This hub joins a ring magnet to the shaft of a small stepper motor. The magnet is glued on while a jig centres it, and the shaft is pressed in.

Heights are from the magnet's middle, positive toward the front.
- Magnet: 20.5 mm outside, 17.0 mm bore, from -5.4 to 5.4 mm. It needs a stop at its front end.
- Shaft: 2.47 mm, with a knurl of 2.58 ±0.03 mm from -3 to 3 mm.
- Thrust washers: 6 mm across, at 5.0 mm in front and -4.5 mm behind.
- Front end plate: at 6.7 mm. A bearing up to 6.1 mm across reaches in from it to 5.5 mm.
- Rear: a spring spreads from the shaft out to 9.2 mm radius, between -5.0 and -6.7 mm.

Torque is up to 50 mN m, at around 100 °C. The yearly number is 300,000.

At 100 °C a press fit in plastic would creep, so the hub is die-cast aluminium. Only the bore is machined, reamed to 2.5 mm for the shaft's knurl.

It is a boss, a 1.3 mm web and a thin rim, which keeps the sections even and the rotor light. The boss is 5.2 mm across and 9.5 mm long, so its ends meet both washers. The space inside the rim lets the front bearing reach in.

A flange of 18.5 mm, 1.0 mm thick, stops the magnet at the front and clears the end plate by 0.3 mm. The rim holds 8.0 of the magnet's 10.8 mm and ends well short of the spring.

The rim tapers by 1 degree for the die, so the glue gap grows from 0.08 to 0.22 mm. The jig makes that harmless, as the casting doesn't have to centre anything. The glue has little to do: 50 mN m is 6 N at the rim, over some 420 mm².

CAD program (CadQuery, mm):

```python
"""Rotor hub. Boss, web and rim; the magnet is glued on the rim against the flange. In the motor the flange is up, and the spring has the room below."""

import math
import cadquery as cq

HALF_H = 6.7  # one stator half
INSET = 0.05  # an edge that stays just behind another
LEAD_IN, EDGE = 0.3, 0.15  # chamfers: where pieces go together, and elsewhere
BUSH_NOSE_H = 1.2
HUB_BORE = 2.5
WASHER_T = 0.5
MAGNET_BORE = 17.0
MAGNET_H = 10.8
HUB_BOSS_D, HUB_WALL, HUB_FLANGE_D, HUB_FLANGE_H, HUB_RIM_H = 5.2, 1.3, 18.5, 1.0, 8.0
HUB_DRAFT, GLUE_GAP = 1, 0.08  # a jig centres the magnet on the shaft while the glue sets
SPRING_T = 0.12
SPRING_TRAVEL = 0.35
THRUST_Z = HALF_H - BUSH_NOSE_H  # the bushes' inner faces, from the middle


def turned(points):
    """A section of (radius, height) points, to revolve about Z."""
    return cq.Workplane("XZ").polyline(points).close()


SPRING_Z = SPRING_TRAVEL - THRUST_Z
WASHER_Z = (SPRING_Z + SPRING_T, THRUST_Z - WASHER_T)
HUB_BOSS_Z = (-WASHER_Z[1], -WASHER_Z[0] - WASHER_T)  # flange down, as cast
HUB_SEAT_Z = -MAGNET_H / 2

low, high = HUB_BOSS_Z
boss, rim, web = HUB_BOSS_D / 2, MAGNET_BORE / 2 - GLUE_GAP, HUB_WALL / 2
bottom, top = HUB_SEAT_Z - HUB_FLANGE_H, HUB_SEAT_Z + HUB_RIM_H
seat_slope, slope = HUB_RIM_H * math.tan(math.radians(HUB_DRAFT)), EDGE
inside = rim - HUB_WALL - slope
hub = (
    turned([(0, low), (boss, low), (boss + slope, -web), (inside, -web), (inside + slope, bottom), (HUB_FLANGE_D / 2, bottom),
            (HUB_FLANGE_D / 2 - INSET, HUB_SEAT_Z), (rim, HUB_SEAT_Z), (rim - seat_slope, top - LEAD_IN), (rim - seat_slope - LEAD_IN, top),
            (inside + slope, top), (inside, web), (boss + slope, web), (boss, high), (0, high)])
    .revolve(360, (0, 0, 0), (0, 1, 0))
    .edges("%CIRCLE")
    .filter(lambda e: abs(abs(e.Center().z) - web) < 0.01)
    .fillet(HUB_WALL / 2)
    .faces(">Z")
    .workplane(origin=(0, 0, high))
    .cskHole(HUB_BORE, HUB_BORE + 2 * LEAD_IN, 90)
)

result = hub
```
